A ring-shaped bumper floats round a mobile robot on six fixed posts. This part joins the ring to a post. 600 a year, indoors.

Datum: post axis, z from the floor, x outward.
- Ring: inner face at x = 37, z 46 to 116, bowed to R799 (four places) or R1,199 (two); M4 threads at y = ±12, z = 89.
- Post: 38 mm across up to z = 73, then an 8 mm stem. A 36 mm disc lies at z 105 to 108. The part rests on its top face and may lift 0.8 mm.
- Springs, 32 mm outside, press from below at z = 100 (18.4 N) and from above at z = 113 (15.5 N).
- Floats 8 mm in every level direction.
- At four of the posts an optical sensor at y = 32 looks up from z = 60, with a 1 mm spot 2 mm above it. A 3 mm push must take a reflecting target off the spot. Allow ±2 mm of setting along the ring.
- A foot on the bumper puts 250 N downward on one part.

Fork, spring seats, flange and sensor target in one piece would take several milling set-ups, so it is printed in PA12 powder. Left white, the nylon reflects well enough to be the target itself.

The fork's slot runs from z = 104.2 to 108: its upper prong lies on the disc and 0.8 mm stays free below. The slot is open to x = 29, while the disc reaches 18 + 8 = 26. The 26 mm hole leaves 1 mm round the stem at full float. Seats 3 mm deep hold the springs.

With the disc 8 mm off centre, its edge crosses the hole's rim at x = 5.7, and nearer the ring the prong has no support. The foot's load then has a 29 - 5.7 = 23.3 mm lever to the fork's root: 6 x 250 x 23.3 / (40 x 8²) = 14 MPa, low for PA12.

The target is a 4 mm tip at z = 62. A 6 mm tip would miss the 3 mm push: that uncovers only half of the 1 mm spot, and clearing it takes 3 + 0.5 = 3.5 mm. The 4 mm tip clears the spot at 2 + 0.5 = 2.5 mm, which leaves 0.5 mm for errors of printing and setting. At y = 32 its stalk misses the post at full float. The flange's screw slots give the ±2 mm.

The part in build123d (millimetres):

```python
"""Bumper lug. Screwed to the band. Two springs carry and centre it; its fork lies lightly on the post's disc, which keeps the bumper level under a foot.
It is left white, so that its flag reflects."""

from build123d import *

NOSE_Y = -330
REAR_X = 180
REAR_Y = 165
BASE_PLAN = ((0, NOSE_Y, 99), (REAR_X, REAR_Y, 99), (None, 800, 1200))  # face of the lower skirt
BUMPER_Z2 = 154
PLATE_Z1 = 52
PLATE_INSET = 9
POST_INSET = 38
POST_STEM = 8
POST_TOP = 105
BUMPER_FLOAT = 8
BAND_IN = BUMPER_FLOAT - PLATE_INSET
DISC_T = 3
DISC_PLAY = 0.8
LUG_Z0, LUG_Z1, LUG_W, LUG_SEAT, LUG_HEEL = 97, 116, 40, 3, 81
SPRING_D = 32
LUG_HOLE, LUG_FACE, LUG_FLANGE, LUG_SCREWS = POST_STEM + 2 * BUMPER_FLOAT + 2, POST_INSET + BAND_IN, 8, [(-12, 89), (12, 89)]
FLAG_Y, FLAG_D, SETTING = 32, 4, 2  # the flag is off the spot after half its own width and half the spot's; the slots set it this far each way
BUMP_SENSOR = (38, 10, 8)
OPTO_GAP = 2
CLEAR = {3: 3.4, 4: 4.5, 5: 5.5, 6: 6.6, 8: 9}
UP, DOWN, LEFT, RIGHT, FRONT, BACK = (Vector(v) for v in ((0, 0, 1), (0, 0, -1), (-1, 0, 0), (1, 0, 0), (0, -1, 0), (0, 1, 0)))
STANDING = (Align.CENTER, Align.CENTER, Align.MIN)


def facing(point, way):
    """A place at the point whose z runs that way."""
    return Plane(point, z_dir=way).location


def block(x, y, z, mode=Mode.ADD):
    """A box between limits; a single number stands for that much to each side."""
    spans = [sorted(v) if isinstance(v, tuple) else (-v, v) for v in (x, y, z)]
    with Locations(tuple(sum(span) / 2 for span in spans)):
        Box(*(high - low for low, high in spans), mode=mode)


def boss(points, way, d, height, mode=Mode.ADD):
    with Locations(*[facing(point, way) for point in points]):
        Cylinder(d / 2, height, align=STANDING, mode=mode)


def drill(points, way, d, depth, sink=0):
    """Holes in a face that looks that way, with a 90 degree countersink of diameter sink."""
    boss(points, -way, d, depth, Mode.SUBTRACT)
    if sink:
        with Locations(*[facing(Vector(point) + way * 0.5, -way) for point in points]):
            Cone(sink / 2 + 0.5, d / 2 - 0.2, (sink - d) / 2 + 0.7, align=STANDING, mode=Mode.SUBTRACT)


bow, tip, fork = BASE_PLAN[2][1] + BAND_IN, PLATE_Z1 + BUMP_SENSOR[2] + OPTO_GAP, (POST_TOP - DISC_PLAY, POST_TOP + DISC_T)
with BuildPart() as lug:
    with BuildSketch(Plane.XY.offset(LUG_Z0)):
        Circle(LUG_W / 2)
        Rectangle(LUG_FACE + 1, LUG_W, align=(Align.MIN, Align.CENTER))
    extrude(amount=LUG_Z1 - LUG_Z0)
    with BuildSketch(Plane.XY.offset(LUG_Z0)):
        SlotArc(Edge.make_line((0, 0), (0, FLAG_Y)), 2 * FLAG_D)
    extrude(amount=fork[0] - LUG_Z0)
    block((-LUG_W, LUG_FACE - LUG_FLANGE), LUG_W, fork, Mode.SUBTRACT)
    block((LUG_FACE - LUG_FLANGE, LUG_FACE + 1), LUG_W / 2, (LUG_HEEL, LUG_Z1))
    boss([(LUG_FACE - bow, 0, 0)], UP, 2 * bow, BUMPER_Z2, Mode.INTERSECT)
    with Locations((0, FLAG_Y, tip)):
        Cone(FLAG_D / 2, FLAG_D / 2 + 1, LUG_Z0 - tip, align=STANDING)
    for z, way in ((LUG_Z0, DOWN), (LUG_Z1, UP)):
        drill([(0, 0, z)], way, SPRING_D + 0.4, LUG_SEAT, SPRING_D + 2)
    drill([(0, 0, LUG_Z1)], UP, LUG_HOLE, LUG_Z1 - LUG_Z0)
    with BuildSketch(Plane.YZ.offset(LUG_FACE)), Locations(*LUG_SCREWS):
        SlotCenterToCenter(2 * SETTING, CLEAR[4])
    extrude(amount=-LUG_FLANGE, mode=Mode.SUBTRACT)

result = lug.part
```
